The lifting screw of a stage turns in two angular contact bearings, and this piece holds them. Datum: screw axis, on the plate where the piece stands, z up, mm.

- Bearings: 22 outside, 7 wide each, stacked from z 1 to 15. Inner rings are 12.5 outside.
- Plate: bore 28, 6 deep; four M4 threads on a 48 circle, first at 0°.
- A pulley hub, 15 across, comes up through the bore to the inner rings.
- A cap presses on the outer rings. The underside of its flange lies at z 17 and must not bottom on this piece. Four M2.5 screws on a 30 circle, first at 45°.
- Uprights stand at x ±38.
- Load: 324 N down in use, 2.9 kN down through the outer rings at a hard stop.
- 200 a year.

Bearing bore and pilot must run true to each other, and both are round, so the housing is turned from 6061 and then drilled.

The pilot is 0.04 mm under 28 mm and 4 mm long, so it centres the screw in the plate without a press. A 58 mm flange, 6 mm thick, takes the four M4 screws and stays 9 mm clear of the uprights.

The outer rings rest on a shoulder at z 1. Its 18 mm opening clears both the inner rings and the pulley's hub. The ledge left is 126 mm² in area, so the hard stop presses on it with 2,900 / 126 = 23 MPa.

The barrel is 38 mm across. Its 8 mm wall has room for the cap's threads with 2.75 mm of metal on either side. It ends at z 16.4, which is 0.6 mm below the cap's flange, so the cap's screws always clamp the bearings and not the barrel.

CAD program (build123d, mm):

```python
"""Bearing housing."""

import math
from build123d import *

PITCH = {2.5: 0.45, 3: 0.5, 4: 0.7, 5: 0.8, 6: 1}
CLEAR = {2.5: 2.9, 3: 3.4, 4: 4.8, 5: 5.8, 6: 6.6}  # ISO 273; coarse for M4 and M5
THREAD_DEPTH = {2.5: 5.5, 3: 7, 4: 9.5, 5: 11, 6: 11}
SUNK_D = 2.5
EDGE = 0.3
DECK = 22
THRUST_D = 22
THRUST_W = 7
THRUST_Z = 23
THRUST_TOP = THRUST_Z + 2 * THRUST_W
PILOT_D, PILOT_H, FLANGE_D, FLANGE_T, FLANGE_PCD, BARREL_D, LIP_D = 28, 4, 58, 6, 48, 38, 18
CAP_SPIGOT = 2
CAP_GAP = 0.6
CAP_PCD = 30
CAP_THREAD = 7.5
SLIP = 0.04  # off a pilot's diameter
CAP_Z = THRUST_TOP + CAP_SPIGOT
BARREL_H = CAP_Z - CAP_GAP - DECK


def polar(radius, angle):
    return radius * math.cos(math.radians(angle)), radius * math.sin(math.radians(angle))


def bolt_circle(diameter, first=45):
    return [polar(diameter / 2, first + 90 * k) for k in range(4)]


def tapped(places, d, depth=None):
    """Blind threads, drilled three pitches deeper."""
    depth = depth or THREAD_DEPTH[d]
    with Locations(*places):
        for diameter, length in ((d, depth), (d - PITCH[d], depth + 3 * PITCH[d])):
            Cylinder(diameter / 2, length, align=(Align.CENTER, Align.CENTER, Align.MAX), mode=Mode.SUBTRACT)


def drilled(places, d, depth, mouth=0):
    """Plain holes or through threads, countersunk at 90 degrees to the diameter of the mouth."""
    down = (Align.CENTER, Align.CENTER, Align.MAX)
    with Locations(*places):
        Cylinder(d / 2, depth, align=down, mode=Mode.SUBTRACT)
        if mouth:
            Cone(d / 2, mouth / 2, (mouth - d) / 2, align=down, mode=Mode.SUBTRACT)


pilot, shoulder = (PILOT_D - SLIP) / 2, THRUST_Z - DECK
with BuildPart() as housing:
    with BuildSketch(Plane.XZ) as section:
        Polygon((LIP_D / 2, -PILOT_H), (pilot, -PILOT_H), (pilot, 0), (FLANGE_D / 2, 0), (FLANGE_D / 2, FLANGE_T), (BARREL_D / 2, FLANGE_T),
                (BARREL_D / 2, BARREL_H), (THRUST_D / 2, BARREL_H), (THRUST_D / 2, shoulder), (LIP_D / 2, shoulder), align=None)
        ends = section.vertices().group_by(Axis.Y)
        chamfer(ends[0] + ends[-1] + section.vertices().group_by(Axis.X)[-1], EDGE)
    revolve(axis=Axis.Z)
    drilled([(x, y, FLANGE_T) for x, y in bolt_circle(FLANGE_PCD, 0)], CLEAR[4], FLANGE_T)
    tapped([(x, y, BARREL_H) for x, y in bolt_circle(CAP_PCD)], SUNK_D, CAP_THREAD)

result = housing.part
```
